Background: a turbo pump with a DN160 ISO-K flange (ISO 1609) is clamped to this flange, which ends a vacuum adapter's tube. Take the sealing face as zero.

- Outline for the clamps: 180 mm across, 12 mm thick.
- A centring ring locates on 153 mm and reaches 2 mm in; keep 140 to 153 mm clear for it. Its O-ring seals on the face outside that.
- Claws hook into the back between 165 and 175 mm, 2 mm deep.
- A collar's 5 mm wire ring may sit round the rim instead, centred at 5 mm.
- The tube is stainless 304, 101.6 mm outside and 97.4 mm bore, has a 0.3 mm chamfer on its outer edge, and ends at 8 mm. No crevice may open to the bore.
- Loads: 3 kN m of twist, 200 N of pump weight, 2,150 N from the atmosphere.
- -20 to 150 °C, down to 1e-8 mbar.
- The lathe has no face-grooving holder. Make 200 a year.

A ring cut from 304 plate and turned in two chuckings suits 200 a year and welds to the tube without filler. The sealing land and the 153.1 mm centring wall are cut in the same chucking, so the O-ring sits true.

Small boring bars sink both face grooves, which have 0.2 mm floor corners. The centring groove is 3 mm deep, which clears the ring's lip by 1 mm but is less than the standard's 4.5 mm. The claw groove is 2 mm deep. A round groove of 2.5 mm radius in the rim takes the collar's wire.

The tube stands in a 101.9 mm socket, 4 mm deep, on a shoulder at 8 mm. One weld from the bore closes the crevice. The bore's mouth has a 6 mm chamfer, which leaves 2 mm of straight bore below the shoulder. From the tube's outer edge to the chamfer there is 2.8 mm of metal, where the twist gives about 69 MPa of shear, so the tube's end yields first.

The model, in build123d:

```python
"""ISO flange. Sealing face on z = 0, claw groove and tube socket in the back."""

from build123d import *

BORE = 97  # through the flange
EDGE_BREAK = 0.2
SOCKET_D = 101.9  # leaves a fine open seam outside, so that no gas is trapped
SOCKET_R = 0.4  # corner at the shoulder
ISO_D = 180
ISO_T = 12
ISO_CHAMFER = 0.5
ISO_SETBACK = 8  # face to the tube's shoulder under the weld
MOUTH_CHAMFER = 6
CENTRING_OD = 153.1  # 153 +0.2/0; locates the centring ring
CENTRING_ID = 140
CENTRING_DEPTH = 3
CLAW_OD = 175  # the claw clamps hook in here
CLAW_ID = 165
CLAW_DEPTH = 2
GROOVE_R = 0.2  # floor corners of both face grooves
RIM_GROOVE_R = 2.5  # takes the retaining ring of an optional bolted collar
RIM_GROOVE_AT = 5  # under the face


def ring(outer, inner, z=0):
    with BuildSketch(Plane.XY.offset(z)) as face:
        Circle(outer / 2)
        Circle(inner / 2, mode=Mode.SUBTRACT)
    return face.sketch


def circles(piece, d):
    """The round edges of diameter d, from the bottom up."""
    return piece.edges().filter_by(GeomType.CIRCLE).filter_by(lambda e: abs(2 * e.radius - d) < 0.01).sort_by(Axis.Z)


with BuildPart() as flange:
    extrude(ring(ISO_D, BORE), ISO_T)
    chamfer(circles(flange, ISO_D), ISO_CHAMFER)
    chamfer(circles(flange, BORE)[0], MOUTH_CHAMFER)
    extrude(ring(SOCKET_D, BORE, ISO_SETBACK), ISO_T, mode=Mode.SUBTRACT)
    fillet(circles(flange, SOCKET_D)[0], SOCKET_R)
    extrude(ring(CENTRING_OD, CENTRING_ID), CENTRING_DEPTH, mode=Mode.SUBTRACT)
    extrude(ring(CLAW_OD, CLAW_ID, ISO_T), -CLAW_DEPTH, mode=Mode.SUBTRACT)
    fillet([circles(flange, d)[-1] for d in (CENTRING_OD, CENTRING_ID)], GROOVE_R)
    fillet([circles(flange, d)[0] for d in (CLAW_OD, CLAW_ID)], GROOVE_R)
    chamfer([circles(flange, d)[0] for d in (CENTRING_OD, CENTRING_ID)], EDGE_BREAK)
    chamfer([circles(flange, d)[-1] for d in (CLAW_OD, CLAW_ID, SOCKET_D)], EDGE_BREAK)
    with Locations((0, 0, RIM_GROOVE_AT)):
        Torus(ISO_D / 2, RIM_GROOVE_R, mode=Mode.SUBTRACT)
    chamfer(circles(flange, ISO_D)[1:3], EDGE_BREAK)

result = flange.part
```
